- Carries a robot's motor controller, brake resistor and safety controller over an open battery bay.
- Datum: centreline, and the line through the front feet; distances count rearward.
- Feet: M5 spacers, 35 mm high, at 82 mm each side on the datum line and 112 mm each side at 277.
- Bay opening: 182 mm wide, from 16 to 300.
- Neighbours: upright flanges 100 mm each side, ending at 195; motor leads rise ahead of -15; a wall stands at 300.
- Motor controller: four M4 screws, 152 x 110, centred at 67. Resistor: four M4, 122 x 14, at 154. Rail for the safety controller: three M4, 56 apart, at 237.
- All screws go in from above. Charging leads cross at 180 and pass the rail's end on the robot's left at 220.
- Load: 1.25 kg in all. 400 a year.

The front feet stand ahead of the bay opening, but the rear ones have to stand beside it. That gives a T: 192 mm wide between the neighbouring flanges, and 248 mm wide over the last 32 mm, where those flanges have ended.

I first check whether a flat sheet is stiff enough. With 12 N in the middle of a 277 mm span, 2 mm steel 192 mm wide sags about 0.2 mm, so it needs no folded edges. That leaves one laser-cut blank, with the accurate holes drilled.

Nobody can hold a nut under the tray once it is in place. The eleven device holes are therefore 5.4 mm, for self-clinching M4 nuts. The four feet have 5.5 mm clearance holes.

Three pairs of slots leave 6 mm bridges for cable ties where the charging leads pass. Pre-galvanised sheet needs no coating afterwards, which suits a piece that is never welded.

The part in build123d (millimetres):

```python
"""Drive tray. It bridges the bay for a second battery.

The line through the front feet is y = 75 here, and y counts rearward; +x is the robot's left, and the top face is z = 0.
"""

from build123d import *

THIN = 2
DRIVE_TRAY, DRIVE_TRAY_X, DRIVE_FEET = (66, 368), 96, [(x * s, y) for s in (-1, 1) for x, y in ((82, 75), (112, 352))]
RAIL_SHORT = 130
SAFETY_Y = 312
CONTROLLER_Y = 142
CONTROLLER_HOLES = (152, 110)
RESISTOR_Y = 229
RESISTOR_HOLES = (122, 14)
DRIVE_TIES = [(-45, 255, 90), (20, 255, 90), (82, 295, 0)]
CLEAR = {3: 3.4, 4: 4.5, 5: 5.5, 6: 6.6, 8: 9, 10: 11}  # ISO 273, medium
CLINCH = {4: 5.4, 5: 6.4, 6: 8.7}  # holes for self-clinching nuts
CUT = Mode.SUBTRACT
SIDES = (1, -1)


def outline(corners):
    """A flat shape through corners (x, y) or (x, y, radius)."""
    with BuildSketch(mode=Mode.PRIVATE) as shape:
        Polygon(*[c[:2] for c in corners], align=None)
        for x, y, radius in (c for c in corners if len(c) == 3):
            fillet(shape.vertices().sort_by_distance((x, y, 0))[0], radius)
    return shape.sketch


def rounds(d, points, start, end, plane=Plane.XY, mode=Mode.ADD):
    """Round bosses at points of a plane, from start to end along its normal."""
    with Locations(*[plane.location * Pos(*p, (start + end) / 2) for p in points]):
        Cylinder(d / 2, abs(end - start), mode=mode)


def holes(d, points, start, end, plane=Plane.XY):
    rounds(d, points, start, end, plane, CUT)


def tie_bridges(places, depth):
    """Pairs of slots for cable ties; a place is (x, y, turn), and the bundle runs along y before the turn."""
    with BuildSketch(mode=Mode.PRIVATE) as slots:
        with Locations(*[Pos(x, y) * Rot(0, 0, turn) * Pos(s * 5, 0) for x, y, turn in places for s in SIDES]):
            SlotOverall(10, max(4, abs(depth)), rotation=90)
    extrude(slots.sketch, -depth, mode=CUT)


def four(dx, dy, x=0, y=0):
    """The corners of a dx by dy pattern: front left, front right, rear left, rear right."""
    return [(x + sx * dx / 2, y + sy * dy / 2) for sy in (-1, 1) for sx in SIDES]


SHORT_RAIL_SCREWS = [(s * (RAIL_SHORT / 2 - 9), SAFETY_Y) for s in (-1, 0, 1)]
CONTROLLER_SCREWS = four(*CONTROLLER_HOLES, 0, CONTROLLER_Y) + four(*RESISTOR_HOLES, 0, RESISTOR_Y)

start, end = DRIVE_TRAY
half = [(DRIVE_TRAY_X, start, 5), (DRIVE_TRAY_X, end - 32, 5), (124, end - 32, 5), (124, end, 5)]
with BuildPart() as tray:
    extrude(outline(half + [(-x, y, r) for x, y, r in half[::-1]]), -THIN)
    holes(CLEAR[5], DRIVE_FEET, -THIN, 0)
    tie_bridges(DRIVE_TIES, THIN)
    holes(CLINCH[4], CONTROLLER_SCREWS + SHORT_RAIL_SCREWS, -THIN, 0)

result = tray.part
```
